This cover closes the encoder end of a servo motor against dust and oil, 3,000 times a year, and comes off for service. It slips over a 57.7 mm spigot with a 1.5 mm O-ring in a 55.4 mm groove, centred 2.8 mm inside the cover's rim, and matches a 62 mm body; two M3 threaded spacers at 21 mm radius end 24.2 mm from the rim, at 120 and 290 degrees, and take M3 pan-head screws on polyamide sealing washers 6 mm across; the circuit board below is 52 mm across. On the cable side, at 270 degrees, eleven cores leave through a 7 mm grommet 25.1 mm from the rim, turn toward the rim as a 5.5 mm cable, and are held by a cap 11 mm wide whose two ST2.2 screws sit 18.1 mm from the rim and 8 mm to each side; the rim reaches 97 °C, and the motor may end 40 mm behind it.

With the rim near 100 °C I choose flame-retardant PBT with 30% glass, injection moulded, with a 2 mm wall and 0.7 degrees of draft. One core forms the inside, and a slide forms the boss for the cable outlet.

The bore is 58 mm at the rim, which squeezes the O-ring by about 15%. A lead-in widens the first millimetre, so the ring isn't cut as the dome goes on. Two pockets reach down from the closed end to the spacers and leave 2 mm seats for the screws and their sealing washers, which keep oil out of the 3.4 mm holes. As the spacers aren't opposite each other, the dome fits only one way and its outlet always faces the cable side.

An O-ring makes a cover stick, so two notches 5 mm wide in the rim take a screwdriver. The outlet boss has a bed for the cable, a seat for the grommet and 1.9 mm pilot holes for the tapping screws. The dome is 34.1 mm long, with a 19 mm radius at its end.

The model, in CadQuery:

```python
"""Dome. Z = 0 is the rim, and Z points to the closed end. A slide forms the signal outlet's boss.

A station is a distance along the axis from the motor's front face; the rim lies at station 59.9.
"""

from math import cos, radians, sin, tan
import cadquery as cq

DRAFT = 1
PLASTIC_DRAFT = 0.7
SHUT_OFF = 3
CLEARANCE = {2: 2.4, 3: 3.4, 4: 4.5, 5: 5.5}
DOME_SEAM = 59.5
DOME_END = 94
BODY_D = 62
POST_R = 21
SPACER_ANGLES = (120, 290)
BOARD_AT = 72.5
BOARD_T = 1.6
BOARD_TOP, SPACER_L = BOARD_AT + BOARD_T, 10
DOME_AT, DOME_ROUND = DOME_SEAM + 0.4, 19
DOME_WALL = 2
DOME_POCKET_D = 6.4
DOME_SEAT_T = 2
DOME_LEAD_IN = (0.4, 1)
PRY_ANGLES, PRY_W, PRY_DEPTH = (55, 305), 5, 0.8  # notches in the rim
DOME_BORE = BODY_D - 2 * DOME_WALL
OUTLET_SEAT = 33.5
CAP_H = 4.2
CAP_WALL = 1.2
EAR_L = 7.6
SIGNAL_CAP, SIGNAL_SCREWS_AT, SIGNAL_CAP_W, SIGNAL_SCREW_X = (74.2, 90.5), 78, 11, 8
EAR_PAST_SCREW = 2.5
SIGNAL_HOLE_AT = SIGNAL_CAP[1] - SIGNAL_CAP_W / 2
GROMMET_D = 7
GROMMET_FLANGE_D = 8.4
GROMMET_SEAT = 29.6
TAPPING_PILOT, TAPPING_DEPTH = 1.9, 5.3  # for ST2.2 screws in glass-filled plastic
SIGNAL_CABLE_D = 5.5
SIGNAL_CABLE_R = OUTLET_SEAT + CAP_H - CAP_WALL - SIGNAL_CABLE_D / 2


def polar(r, angle):
    return r * cos(radians(angle)), r * sin(radians(angle))


def lean(depth, angle=DRAFT):
    """How far a drafted wall moves over that depth."""
    return depth * tan(radians(angle))


def z(station):
    return station - DOME_AT


def cable_side(distance, station):
    """The workplane square to -Y at that distance from the axis; its x is the piece's X and its y the piece's Z."""
    return cq.Workplane("XZ", origin=(0, -distance, z(station)))


DOME_SEAT = BOARD_TOP + SPACER_L
SPACERS = [polar(POST_R, a) for a in SPACER_ANGLES]


def dome_skin(inset):
    """The body of the dome's skin, or of the room that lies inset within it."""
    r, top = BODY_D / 2 - inset, z(DOME_END) - inset
    r_top = r - lean(DOME_END - DOME_AT, PLASTIC_DRAFT)
    section = (
        cq.Sketch()
        .polygon([(0, 0), (r, 0), (r_top, top), (0, top), (0, 0)])
        .vertices(cq.selectors.NearestToPointSelector((r_top, top, 0)))
        .fillet(DOME_ROUND - inset)
    )
    return cq.Workplane("XZ").placeSketch(section).revolve(360, (0, 0, 0), (0, 1, 0))


def dome_room():
    """The room inside the dome, less the two seats for its screws."""
    # Lead-in for the O-ring
    lead_in = (
        cq.Workplane("XZ")
        .polyline([
            (0, 0),
            (DOME_BORE / 2 + DOME_LEAD_IN[0], 0),
            (DOME_BORE / 2 - DOME_LEAD_IN[0], 2 * DOME_LEAD_IN[1]),
            (0, 2 * DOME_LEAD_IN[1]),
        ])
        .close()
        .revolve(360, (0, 0, 0), (0, 1, 0))
    )
    seats = (
        cq.Workplane("XY", origin=(0, 0, z(DOME_SEAT)))
        .pushPoints(SPACERS)
        .circle(DOME_POCKET_D / 2 + 1.4)
        .extrude(DOME_END - DOME_SEAT, taper=-DRAFT)
    )
    return dome_skin(DOME_WALL).union(lead_in).cut(seats)


def pry_notch(angle):
    """The room for a screwdriver's blade under the dome's rim."""
    return (
        cq.Workplane("XY")
        .center(BODY_D / 2, 0)
        .rect(4 * DOME_WALL, PRY_W)
        .extrude(PRY_DEPTH, taper=5 * SHUT_OFF)
        .rotate((0, 0, 0), (0, 0, 1), angle)
    )


# The outlet's boss: ears for the screws, and a round-ended body toward the dome's end
ears = cq.Sketch().rect(2 * (SIGNAL_SCREW_X + EAR_PAST_SCREW), EAR_L).vertices().fillet(1)
half_w = SIGNAL_CAP_W / 2
rear = SIGNAL_CAP[1] - SIGNAL_SCREWS_AT
dome = (
    dome_skin(0)
    .copyWorkplane(cable_side(OUTLET_SEAT, SIGNAL_SCREWS_AT))
    .placeSketch(ears)
    .extrude(-13, taper=-DRAFT)
    .copyWorkplane(cable_side(OUTLET_SEAT, SIGNAL_SCREWS_AT))
    .moveTo(-half_w, 0)
    .lineTo(-half_w, rear - half_w)
    .threePointArc((0, rear), (half_w, rear - half_w))
    .lineTo(half_w, 0)
    .close()
    .extrude(-13, taper=-DRAFT)
)

dome = dome.cut(dome_room())
for a in PRY_ANGLES:
    dome = dome.cut(pry_notch(a))

dome = (
    dome.copyWorkplane(cq.Workplane("XY", origin=(0, 0, z(DOME_SEAT) + DOME_SEAT_T)))
    .pushPoints(SPACERS)
    .circle(DOME_POCKET_D / 2)
    .cutBlind(DOME_END - DOME_SEAT, taper=-DRAFT)
    .pushPoints(SPACERS)
    .hole(CLEARANCE[3], DOME_SEAT_T)
)

# Cable bed, grommet seat and the pilot holes of the cap's screws
dome = (
    dome.copyWorkplane(cq.Workplane("XY", origin=(0, -SIGNAL_CABLE_R, z(SIGNAL_CAP[0]) - 0.5)))
    .circle(SIGNAL_CABLE_D / 2)
    .cutBlind(SIGNAL_HOLE_AT - SIGNAL_CAP[0] + 0.5)
    .copyWorkplane(cable_side(GROMMET_SEAT, SIGNAL_HOLE_AT))
    .circle(GROMMET_FLANGE_D / 2)
    .cutBlind(5, taper=-DRAFT)
    .copyWorkplane(cable_side(GROMMET_SEAT, SIGNAL_HOLE_AT))
    .circle(GROMMET_D / 2)
    .cutBlind(-11, taper=PLASTIC_DRAFT)
    .copyWorkplane(cable_side(OUTLET_SEAT, SIGNAL_SCREWS_AT))
    .pushPoints([(side * SIGNAL_SCREW_X, 0) for side in (-1, 1)])
    .circle(TAPPING_PILOT / 2)
    .cutBlind(-TAPPING_DEPTH, taper=PLASTIC_DRAFT)
)

result = dome
```
